Inside a small wheel gearbox, this double gear links the second reduction to the third. Heights are from the outer face of the case floor, which is 2.0 mm thick.

- Turns on a fixed 2 mm steel pin.
- Driven by a nylon pinion: module 0.6, 12 teeth, profile shift +0.3, 18 mm away, 6 to 11.8 mm high. Reduction 4 to 1.
- Drives a nylon wheel: module 0.7, 48 teeth, shift −0.4, 21 mm away, 2.5 to 7.5 mm high. Reduction 4 to 1.
- Held endwise between the floor and a cover boss of 3.6 mm diameter at 11.95 mm. The rest of the cover lies at 12.5 mm.
- Output peak 0.7 N·m at the nylon wheel; this gear runs at about 340 rpm.
- Greased once for life, some dust.
- 800,000 a year.

The two ratios fix the teeth: a wheel of 48 at module 0.6 and a pinion of 12 at module 0.7. Both neighbours are nylon, so this gear is acetal. Unlike plastics wear each other less, and acetal slides well on the steel pin.

The pinion carries the larger force, 0.7 N·m / 16.8 mm = 42 N. It is 5.5 mm wide, and the mesh uses 5. At a form factor of 0.3 that makes about 40 MPa at the peak. A shift of +0.3 thickens its roots, and the wheel has −0.3 to match its own partner.

The pinion's root corners have a radius of 0.2 mm. Sharp ones would raise the 40 MPa by a factor of about 1.7, to 68 MPa, and acetal yields at about 65. The radius lowers the factor to about 1.3, or 52 MPa, and fits in the 0.24 mm that the nylon wheel's tips leave free.

The wheel lies from 8 to 11.8 mm, 0.5 mm above the nylon wheel. A recess 2 mm deep thins its web, so that it cools evenly.

A 5 mm foot and the hub's top leave 0.15 mm of play at each end. The bore is 2.12 mm.

It is moulded with one gear in each half. The gate sits on the hub 3 mm off the axis, outside the cover's boss, where its mark has 0.7 mm of room.

The part in CadQuery (millimetres):

```python
"""Second gear."""

import math
import cadquery as cq

WALL = 2.0
GATE_ROOM = 0.7  # room for the mark that a gate leaves
PIN_D = 2.0
STAGES, GEAR_SHIFT = ((0.5, 12, 44), (0.6, 12, 48), (0.7, 12, 48)), 0.3  # module and teeth, 58.7 to 1
ARM_DEPTH = 12.5
ROOT_R = 0.2  # radius in the corners at the roots of the pinion's teeth


def root_radius(module, teeth, shift):
    return module * teeth / 2 - module * (1.25 - shift)


def gear_teeth(module, teeth, shift, phase, z0, z1, backlash=0.08):
    """Involute teeth of 20 degrees; phase 0 puts a tooth on +x, 0.5 a gap."""
    pressure, pitch_r = math.radians(20), module * teeth / 2
    base, tip, root = pitch_r * math.cos(pressure), pitch_r + module * (1 + shift), root_radius(module, teeth, shift)

    def involute(a):
        return math.tan(a) - a

    def at(r, a):
        return r * math.cos(a), r * math.sin(a)

    def half(r):
        thickness = (math.pi / 2 + 2 * shift * math.tan(pressure) - backlash) / teeth
        return thickness + involute(pressure) - involute(math.acos(min(base / r, 1)))

    foot = max(base, root)
    middle = (2 * foot + tip) / 3
    start = 2 * math.pi * phase / teeth
    profile = cq.Workplane("XY", origin=(0, 0, z0)).moveTo(*at(foot, start - half(foot)))
    for k in range(teeth):
        a, b = 2 * math.pi * (k + phase) / teeth, 2 * math.pi * (k + 1 + phase) / teeth
        profile = (
            profile.threePointArc(at(middle, a - half(middle)), at(tip, a - half(tip)))
            .lineTo(*at(tip, a + half(tip)))
            .threePointArc(at(middle, a + half(middle)), at(foot, a + half(foot)))
        )
        if foot > root:
            profile = profile.lineTo(*at(root, a + half(foot))).lineTo(*at(root, b - half(foot)))
        profile = profile.lineTo(*at(foot, b - half(foot)))
    return profile.close().extrude(z1 - z0)


def pinion(stage, z0, z1):
    """A pinion with rounded corners at its tooth roots."""
    module, teeth, _ = STAGES[stage]
    root = root_radius(module, teeth, GEAR_SHIFT)
    return (
        gear_teeth(module, teeth, GEAR_SHIFT, 0, z0, z1)
        .edges("|Z")
        .filter(lambda e: math.hypot(e.Center().x, e.Center().y) < root + 0.01)
        .fillet(ROOT_R)
    )


def gear_wheel(stage, z0, z1):
    return gear_teeth(STAGES[stage][0], STAGES[stage][2], -GEAR_SHIFT, 0.5, z0, z1)


def web_recess(r0, r1, z0, z1):
    return (
        cq.Workplane("XZ")
        .polyline([(r0 - 0.1, z0), (r1 + 0.1, z0), (r1, z1), (r0, z1)])
        .close()
        .revolve(360, (0, 0, 0), (0, 1, 0))
    )


hub = cq.Workplane("XY", origin=(0, 0, WALL + 0.15)).circle(5 / 2).extrude(0.35)
bore = cq.Workplane("XY").circle((PIN_D + 0.12) / 2).extrude(ARM_DEPTH)

result = (
    pinion(2, WALL + 0.5, 8)
    .union(gear_wheel(1, 8, ARM_DEPTH - GATE_ROOM))
    .union(hub)
    .cut(web_recess(3.6, 11.5, ARM_DEPTH - GATE_ROOM, 9.8))
    .cut(bore)
)
```
